The robot's sensor head pans on a small servo whose output stands still while its case turns. This piece holds that output to the deck. Datum is the pan axis, y rearward.

Four brick-type pins stand in the deck at (±8, -10) and (±8, 14). Their collars carry the piece 2.5 mm above the deck; above the collars are 4.8 mm cross axles, 7.6 long. A 7.4 mm bush, 4 high, is pushed onto each from above. The servo's cross horn lies on top, with arms 26 long in y and 16 in x, and takes 1.2 x 5 tapping screws from below at (0, ±10) and (±6, 0); their heads are 1 mm high. The M2 screw in the output, head 4 mm across, is driven from below on the axis.

Servo stall is 0.13 N m. 3,000 a year, please.

Everything here mates in one plane, so a flat plate does it: 2 mm acrylic, laser-cut, with no tooling. With the 4 mm bushes on top it uses 6 of the axles' 7.6 mm.

The outline is 24 x 36 mm. At 24 wide, the bushes at x ±8 still sit wholly on the plate, with 0.3 mm to spare.

The pin holes are 5.0 mm for the 4.8 mm axles, so the plate drops on and the bushes hold it. At stall each pin takes about 0.13 / (4 x 0.0144) = 2.3 N. The horn's screws pass 1.5 mm holes and bite in the horn, not in the brittle acrylic. Their heads hang 1 mm below, which leaves 1.5 mm to the deck. A 5.0 mm hole on the axis lets the M2 screw and its driver through.

CAD program (CadQuery, mm):

```python
"""Head base."""

import cadquery as cq

GRID, BRICK_HOLE = 8, 4.8  # brick-compatible beam holes
ACRYLIC_T = 2
LIGHT_Y = -62
PAN_Y = -60
HEAD_PINS = [(x, LIGHT_Y + rows * GRID) for rows in (-1, 2) for x in (-GRID, GRID)]
BASE_W, BASE_SPAN, HORN_SCREWS = 24, (-16, 20), [(0, -10), (0, 10), (-6, 0), (6, 0)]


def shifted(places, by):
    return [(x + by[0], y + by[1]) for x, y in places]


result = (
    cq.Workplane("XY", origin=(0, sum(BASE_SPAN) / 2, 0))
    .box(BASE_W, BASE_SPAN[1] - BASE_SPAN[0], ACRYLIC_T, centered=(True, True, False))
    .edges("|Z")
    .fillet(3)
    .faces(">Z")
    .workplane(origin=(0, 0, 0))
    .pushPoints(shifted(HEAD_PINS, (0, -PAN_Y)) + [(0, 0)])
    .hole(BRICK_HOLE + 0.2)
    .pushPoints(HORN_SCREWS)
    .hole(1.5)
)
```
